Please close the open end of a hollow aluminium rail, so that water and garnet stay out.

Datum: the lower back corner of the rail's end face; x outward from the end, y forward, z up. The rail is 125 mm high. Its hollow covers y = 10 to 52 and z = 26 to 105. A 20 mm round bar runs along the top front, with its axis at y = 65, z = 116; it ends 3 mm inside the rail's end. In the bar's front, at x = -14, is an M4 thread.

Lower down, a rib leaves the rail's front at y = 62, between z = 20 and 40. It carries another bar that sticks out past the end, and a stop block sits there from y = 93 forward. There is no load beyond knocks and hosing down. We need 200 of this hand a year.

This is a cover, so sheet will do. It sits in spray and gets scraped clean, so I use 2 mm stainless 304 and leave it unpainted.

One bend makes it. The end panel lies on the rail's end face over the full 125 mm height and covers the hollow with at least 10 mm to spare. A flange 24 mm long turns back along the front and touches the round bar at y = 75. One M4 screw through a 4.5 mm hole holds it there.

Metal on bare metal keeps out knocks and coarse garnet, but not water, and the screw pulls the flange onto the bar, not the panel onto the rail's end. So I bed the panel on an unbroken 3 mm bead of neutral-cure silicone on the end face, all round the hollow; the 10 mm walls leave room for it. Both faces are wiped with solvent first. The panel is pressed home by hand and the screw then tightened, which holds the cap in place while the silicone cures; it isn't hosed for a day. To come off, the cap must be cut free with a thin blade, and it goes back on a fresh bead.

The flange can't run the full height, because the rib is in the way. I cut it off at z = 46, 6 mm above the rib. Below that level the end panel also stops short, at y = 71, well clear of the bar that sticks out. The flange's front, at y = 77, leaves 16 mm to the stop block.

Laser cutting and a single bend of 2 mm inside radius need no special tool.

The part in FreeCAD (millimetres):

```python
"""Rail cap, bedded on a 3 mm bead of neutral-cure silicone all round the rail's hollow.

The axes point as in the brief, but the origin is at the middle of the rail's length: the brief's datum is at (1948, -100, -30) here.
"""

import math
import FreeCAD as App
import Part
from FreeCAD import Vector

WAY_D = 20
RAIL_L = 3896
RAIL_BACK = -100
RAIL_LOW = -30
RAIL_TOP = 95
UPPER_V, UPPER_W = -35, 86
CAP_T, CAP_FLANGE, CAP_LOW, CAP_SCREW_U = 2, 24, 16, 1934
CLEAR = {3: 3.4, 4: 4.5, 5: 5.5, 6: 6.6, 8: 9, 10: 11, 12: 13.5}
PY = Vector(0, 1, 0)


def bent_section(back, end, side, flange, z, t, r):
    """Angle of sheet of thickness t, bent to the inside radius r."""
    x, y = end - t - r, side - t - r  # centre of the bend

    def bend(radius):
        d = radius * math.sqrt(0.5)
        return Part.Arc(Vector(x + radius, y, z), Vector(x + d, y + d, z), Vector(x, y + radius, z)).toShape()

    outside = [Vector(end, back, z), Vector(end, y, z)]
    flange_end = [Vector(x, side, z), Vector(end - flange, side, z), Vector(end - flange, side - t, z), Vector(x, side - t, z)]
    inside = [Vector(end - t, y, z), Vector(end - t, back, z), Vector(end, back, z)]
    edges = Part.makePolygon(outside).Edges + [bend(r + t)]
    edges += Part.makePolygon(flange_end).Edges + [bend(r)]
    edges += Part.makePolygon(inside).Edges
    return Part.Face(Part.Wire(edges))


end, side = RAIL_L / 2 + CAP_T, UPPER_V + WAY_D / 2 + CAP_T
section = bent_section(RAIL_BACK, end, side, CAP_FLANGE, RAIL_LOW, CAP_T, CAP_T)
cap = section.extrude(Vector(0, 0, RAIL_TOP - RAIL_LOW))

# the flange ends above the drive way's rib
height = 2 * (CAP_LOW - RAIL_LOW)
cap = cap.cut(Part.makeBox(2 * CAP_FLANGE, 6 * CAP_T, height, Vector(end - CAP_FLANGE, side - 3 * CAP_T, CAP_LOW - height)))

# the hole runs right through the flange
cap = cap.cut(Part.makeCylinder(CLEAR[4] / 2, 2 * CAP_T, Vector(CAP_SCREW_U, side - 1.5 * CAP_T, UPPER_W), PY))

result = cap
Part.show(result)
```
